A waist pack carries a warm control box. This part is the pack's side wall, right round.

- Outline 240 wide, y -121 to 130; corner radii 47 below, 65 above. Datum: on the back panel's inner face, midway across and 121 above the outline's bottom; x to the wearer's right, y up, z away from him.
- The back's seam takes z 0 to 9. A zip takes the last 6 mm, up to z 59.
- Through the bottom, as (x, z): fan collar 38 across (-30, 31); switch 21 x 15 (10, 41); cable plugs 10 across (±65, 22); charging plug up to 13 across (41, 38).
- Through the right side: a grommet with a 7 mm neck at y 21, z 18.
- Through both lower corners, 30° below horizontal: air couplings 18.5 across, z 32.8.
- Let in 3 L/s of cooling air, but no rain from above.
- 20 a year.

One strip of 1.5 mm fabric, 59 mm wide and about 0.9 m long, goes right round, so there is only one cross seam. I put that on the right side at y -20, with a 9 mm lap, away from every opening. The strip is laser cut flat with all its holes, which places them better than cutting a sewn bag.

Each opening clears its part by a little: 39 mm for the fan collar, 23 x 17 for the switch, 12 for the cable plugs, 14 for the charging plug and 20 for the couplings. The grommet's hole is 7 mm, its neck size.

Air comes in by four slots under each lower corner, 52 to 82° below horizontal, where rain can't fall in. Eight slots of 36 x 4 mm give 1,125 mm², so 3 L/s enters at 2.7 m/s. They run from z 12 to 48, clear of seam and zip, with about 4 mm of cloth between them.

The part in build123d (millimetres):

```python
"""Pack gusset."""

import math
from build123d import *

PACK_W = 240
PACK_LOW = -121
PACK_HIGH = 130
PACK_R_LOW = 47
PACK_R_HIGH = 65
CORNER_X, CORNER_Y = PACK_W / 2 - PACK_R_LOW, PACK_LOW + PACK_R_LOW
CLOTH_T = 1.5
GUSSET_W = 59
SEAM_W = 9
GUSSET_SEAM_Y = -20
EYELET_HOLE = 7
STOP_EYELET = ("right", 21, 18)
INTAKE_W, INTAKE_L, INTAKE_Z, INTAKE_DIPS = 4, 36, 30, (52, 62, 72, 82)  # slots under the pack's lower corners let the cooling air in, out of the rain
PORT_DIP = 30
PORT_HOLE = 20
PLATE_Z, PLATE_T = 9, 2
DECK = PLATE_Z + PLATE_T
MOUNT_H = 8
PUMP_PORT_Z = 13.75
AIR_Z = DECK + MOUNT_H + PUMP_PORT_Z
SWITCH_AT = ("bottom", 10, 41)
SWITCH_WINDOW = (23, 17)
SOCKET_D = 8
IMU_SOCKETS = [("bottom", x, 22) for x in (-65, 65)]
JACK_AT = ("bottom", 41, 38)
JACK_WINDOW = 14
COOLER_AT = ("bottom", -30, 31)
OUTLET_D = 35
OUTLET_WALL = 1.5


def polar(r, angle, x=0, y=0):
    return (x + r * math.cos(math.radians(angle)), y + r * math.sin(math.radians(angle)))


def runs(wheels):
    """Heading and length of each straight between two wheels."""
    found = []
    for (x0, y0, r0), (x1, y1, r1) in zip(wheels, wheels[1:]):
        far = math.hypot(x1 - x0, y1 - y0)
        found.append((math.degrees(math.atan2(y1 - y0, x1 - x0) - math.asin((r1 - r0) / far)), math.sqrt(far**2 - (r1 - r0) ** 2)))
    return found


def wraps(wheels):
    """The angle through which the strip turns on each wheel."""
    ways = [way for way, _ in runs(wheels)]
    return [(b - a) % 360 if r > 0 else -((a - b) % 360) for a, b, (_, _, r) in zip(ways, ways[1:], wheels[1:])]


def band(wheels, t):
    """The strip seen on edge."""
    ways, turns = [way for way, _ in runs(wheels)], wraps(wheels)
    on = lambda k, way, side: polar(wheels[k][2] + side, way - 90, *wheels[k][:2])
    with BuildSketch() as edge:
        with BuildLine():
            for side in (-t / 2, t / 2):
                for k, way in enumerate(ways):
                    Line(on(k, way, side), on(k + 1, way, side))
                for k, turn in enumerate(turns):
                    ThreePointArc(*(on(k + 1, ways[k] + f * turn, side) for f in (0, 0.5, 1)))
            Line(on(0, ways[0], -t / 2), on(0, ways[0], t / 2))
            Line(on(-1, ways[-1], -t / 2), on(-1, ways[-1], t / 2))
        make_face()
    return edge.sketch


def mirrored(wheels):
    """The second half of a strip that is symmetric about x = 0."""
    return [(-x, y, r) for x, y, r in reversed(wheels)]


def corner_wheels(out):
    """The pack's corners, from the upper right round to the lower right, at a distance outside its outline."""
    high = (PACK_W / 2 - PACK_R_HIGH, PACK_HIGH - PACK_R_HIGH, PACK_R_HIGH + out)
    low = (CORNER_X, CORNER_Y, PACK_R_LOW + out)
    return [high, *mirrored([low, high]), low]


def gusset_wheels():
    """Round the pack from its right side; the end is tucked under the start for the seam."""
    x, r = (PACK_W - CLOTH_T) / 2, 2 * CLOTH_T
    under = x - CLOTH_T - 0.1
    return [(x, GUSSET_SEAM_Y, 0), *corner_wheels(-CLOTH_T / 2), (x - r, GUSSET_SEAM_Y - 7, r), (under + r, GUSSET_SEAM_Y - 2, -r), (under, GUSSET_SEAM_Y + SEAM_W, 0)]


def facing(at, heading, z):
    """A place on a wall: z outward along that heading, y away from the wearer's back."""
    return Plane((*at, z), (*polar(1, heading + 90), 0), (*polar(1, heading), 0)).location


def wall_plane(side, along, z, half_w, low, high):
    return facing(*{"left": ((-half_w, along), 180), "right": ((half_w, along), 0), "bottom": ((along, low), -90), "top": ((along, high), 90)}[side], z)


def on_pack(side, along, z):
    return wall_plane(side, along, z, PACK_W / 2, PACK_LOW, PACK_HIGH)


def on_corner(side, r, dip, z):
    """In the left (-1) or right (1) lower corner, so far from its centre and so many degrees below it."""
    heading = (90 - dip) * side - 90
    return facing(polar(r, heading, side * CORNER_X, CORNER_Y), heading, z)


def on_port(side, r):
    """On the air line that leaves through that corner."""
    return on_corner(side, r, PORT_DIP, AIR_Z)


def gusset_holes():
    """Place and outline of each opening. The air couplings' holes and the intake slots lie in the lower corners, the rest on the bottom and the right side"""
    return [(on_pack(*STOP_EYELET), Circle(EYELET_HOLE / 2)), (on_pack(*COOLER_AT), Circle(OUTLET_D / 2 + OUTLET_WALL + 0.5)), (on_pack(*SWITCH_AT), RectangleRounded(*SWITCH_WINDOW, 1.5)),
            *[(on_pack(*at), Circle(SOCKET_D / 2 + 2)) for at in IMU_SOCKETS], *[(on_port(s, PACK_R_LOW), Circle(PORT_HOLE / 2)) for s in (-1, 1)],
            (on_pack(*JACK_AT), Circle(JACK_WINDOW / 2)), *[(on_corner(s, PACK_R_LOW, dip, INTAKE_Z), SlotOverall(INTAKE_L, INTAKE_W, rotation=90)) for s in (-1, 1) for dip in INTAKE_DIPS]]


holes = [place * Pos(0, 0, 1) * outline for place, outline in gusset_holes()]
with BuildPart() as gusset:
    extrude(band(gusset_wheels(), CLOTH_T), amount=GUSSET_W, dir=(0, 0, 1))
    for hole in holes:
        extrude(hole, amount=-CLOTH_T - 4, mode=Mode.SUBTRACT)

result = gusset.part
```
